In a robot vacuum the brush unit floats up and down while the dust bin stands still. Air passes from one to the other through two upright faces, about 3.2 mm apart, and this seal closes the gap.

At rest both openings match: 36 mm wide, from 54 to 70.5 mm above the floor. From there the brush unit rises by up to 6 mm and sinks by up to 1.5. The seal travels with the brush unit and rubs on the bin, which is smooth polycarbonate. The bin is also lifted out by hand past the seal. The fan pulls up to 22 kPa, and a leak costs suction directly. The seal must not hold the brush unit up: that settles by a weight of only 3 N. The air carries fine dust. 300,000 a year.

Rubber would press too hard for a unit that settles by 3 N. Soft foam seals at low force, and a slippery film on its face lets it slide on the bin. A sheet 4 mm thick is squeezed by about 20 % in this gap.

The hole matches the openings. The frame round it is not even, because the travel is not. Below the hole it is 8.5 mm deep: when the unit has risen by 6, it covers what has opened up and still overlaps the bin's rim by 2.5. Above, 3.5 mm is enough: sunk by 1.5, it overlaps by 2. The sides are 3.5 mm wide, as nothing moves that way. Overall it is 43 x 28.5 mm, with rounded corners that are less likely to peel.

A steel-rule die cuts outline and hole from sheet in one stroke.

The model, in CadQuery:

```python
"""Duct seal. Faced with a slippery film: it slides on the bin as the brush deck floats, and covers the rim of its inlet all the way.
Drawn lying flat: y is the height above the floor, and z runs from the film toward the brush deck."""

import cadquery as cq

BRUSH_RISE = 6
DUCT_X, DUCT_Z = (-8, 32), (54, 72)
DUCT_SEAL_T = 4


def plate(xs, ys, radius):
    return (
        cq.Workplane("XY")
        .center(sum(xs) / 2, sum(ys) / 2)
        .rect(xs[1] - xs[0], ys[1] - ys[0])
        .extrude(DUCT_SEAL_T)
        .edges("|Z")
        .fillet(radius)
    )


seal = plate((DUCT_X[0] - 1.5, DUCT_X[1] + 1.5), (DUCT_Z[0] - BRUSH_RISE - 2.5, DUCT_Z[1] + 2), 4).cut(
    plate((DUCT_X[0] + 2, DUCT_X[1] - 2), (DUCT_Z[0], DUCT_Z[1] - 1.5), 2)
)

result = seal
```
